- Carries a strip of small wheels on which boards roll toward a panel saw. 480 a year are needed.
- Datum: the rail's rear end, y along the rail, z = 0 on its supports.
- Lies on three cross beams, their tops level, with middles at about y = 0, 1,557 and 3,115 (3,015 under a front rail); at a joint the next rail begins at y = 3,115. Each end beam has an M8 thread 50 mm in from the joint.
- The wheel strip is up to 54 mm wide, lies on top at z = 80 and is held by the same M8 screws, from above.
- Worst load: a stack of boards that juts out past this rail, 125 kg per metre of the rail, rolling over it.
- Sag under 0.5 mm, so that board edges meet the saw's table.
- Dry hall, wood dust.

I look for a stock section 80 mm high that gives a 54 mm strip a firm seat. A hollow section of 60 x 80 x 3 mm does both. At 480 a year, a rail should need no more than sawing and drilling.

Taken as a single span of 1,557 mm, 1.23 N/mm on 701,000 mm⁴ would sag 0.64 mm, which is too much. But the rail runs on over the middle beam, which stiffens it. The worst moment is when the stack has rolled onto one span and the other is still empty: 0.0092 wL⁴/EI gives about 0.45 mm, which is under the limit, but with little to spare. The stress is 21 MPa, so stiffness decides, and S235 is enough.

The rail is 3,115 mm long, so that two meet end to end. Screws go through 50 mm from each end. Tightened across the hollow, they would crush the 3 mm walls. So the upper wall is opened to 14.5 mm for a spacer sleeve that stands on the lower wall, which has only a 9 mm hole. The screw then clamps strip, sleeve and beam, and the tube keeps its shape. Paint protects it.

CAD program (build123d, mm):

```python
"""Rail."""

from build123d import *

DOWN = (0, 0, -1)
RIGHT = (1, 0, 0)
REAR = (0, -1, 0)
CLEAR = {3: 3.4, 4: 4.5, 5: 5.5, 6: 6.6, 8: 9, 10: 11, 12: 13.5, 16: 17.5, 20: 22}  # ISO 273, medium


def grid(us, vs):
    return [(u, v) for u in us for v in vs]


RAIL_L = 3115
RAIL_SECTION = (60, 80, 3)
RAIL_END, SLEEVE_D = 50, 14  # from a rail's ends to its screws
BASE = (Align.CENTER, Align.CENTER, Align.MIN)
XY = Plane.XY


def holes(plane, d, points):
    with Locations(plane):
        with Locations(*points):
            Hole(d / 2)


def bosses(d, starts, way, length, mode=Mode.ADD):
    with Locations(*[Plane(start, z_dir=way) for start in starts]):
        Cylinder(d / 2, length, align=BASE, mode=mode)


def bores(d, starts, way, depth):
    bosses(d, starts, way, depth, Mode.SUBTRACT)


def box_section(plane, width, height, wall):
    """EN 10219 hollow section."""
    with BuildSketch(plane) as sketch:
        RectangleRounded(width, height, 2 * wall)
        RectangleRounded(width - 2 * wall, height - 2 * wall, wall, mode=Mode.SUBTRACT)
    return sketch.sketch


def at_z(points, z):
    return [(x, y, z) for x, y in points]


def rail_screws(length):
    return grid((0,), (RAIL_END, length - RAIL_END))


length = RAIL_L

with BuildPart() as part:
    extrude(box_section(Plane((0, 0, RAIL_SECTION[1] / 2), x_dir=RIGHT, z_dir=REAR), *RAIL_SECTION), -length)
    holes(XY, CLEAR[8], rail_screws(length))
    bores(SLEEVE_D + 0.5, at_z(rail_screws(length), RAIL_SECTION[1]), DOWN, RAIL_SECTION[2])

result = part.part
```
